Supply current of up to 20 A enters and leaves a track segment through plug pins on its underside, 18,000 a year. Heights are from the machine's base plate: the mating socket takes a round 3.5 mm contact whose tip lies at 8 mm; above it the pin passes an insulating block through a hole that widens from 3.6 mm at height 15.5 mm to 3.84 mm just below 28 mm, where a 0.3 mm chamfer opens it to 4.44 mm, and in this hole it must be made watertight; and it is soldered into a 2.5 mm hole in a circuit board 1.6 mm thick, whose underside lies at 31 mm. Unplugging pulls the pin downward, and that pull must not reach the solder joint.

A small stepped round part in 18,000 pieces a year is work for a cold header, which wastes almost no metal. Brass C260 forms well and conducts, and 3 µm of silver keeps the plug contact low in resistance.

The 3.5 mm shank has a round tip that finds its socket. It slips into the block and leaves a thin gap, which epoxy fills over the full 12.5 mm.

Between block and board sits a collar, 5 mm across and 3 mm high. It rests on the block when the plug is pulled, on a ring 0.28 mm wide round the hole's chamfer, and spares the solder. It takes the metal of about 6.1 mm of 3.5 mm wire, or 1.75 diameters, which can be upset in one blow.

The tail is 2.2 mm thick and stands 1.4 mm out of the board for the solder. It is the weakest section: 20 A / 3.8 mm² = 5.3 A/mm², but it is only 3 mm long.

The model, in OpenSCAD:

```openscad
// Power pin. Plug pin of the power bridge: a round tip, a shank, a collar that lies between block and board, and a solder tail.

$fn = 96;

PIN_D = 3.5;
PIN_TIP_Z = 8;
BAR_Z = 26;
BAR_T = 2;
TAIL_D = 2.2;
PIN_COLLAR_D = 5;
POWER_BOARD_Z = 31;

r = PIN_D / 2;
bar_top = BAR_Z + BAR_T;

module pin() {
    tip = [for (i = [0 : $fn / 4])
        let (a = -90 + i * 360 / $fn)
        [r * cos(a), PIN_TIP_Z + r + r * sin(a)]];

    rotate_extrude()
        polygon(concat(tip, [
            [r, bar_top],
            [PIN_COLLAR_D / 2, bar_top],
            [PIN_COLLAR_D / 2, POWER_BOARD_Z],
            [TAIL_D / 2, POWER_BOARD_Z],
            [TAIL_D / 2, POWER_BOARD_Z + 2.7],
            [TAIL_D / 2 - 0.3, POWER_BOARD_Z + 3],
            [0, POWER_BOARD_Z + 3]
        ]));
}

pin();
```
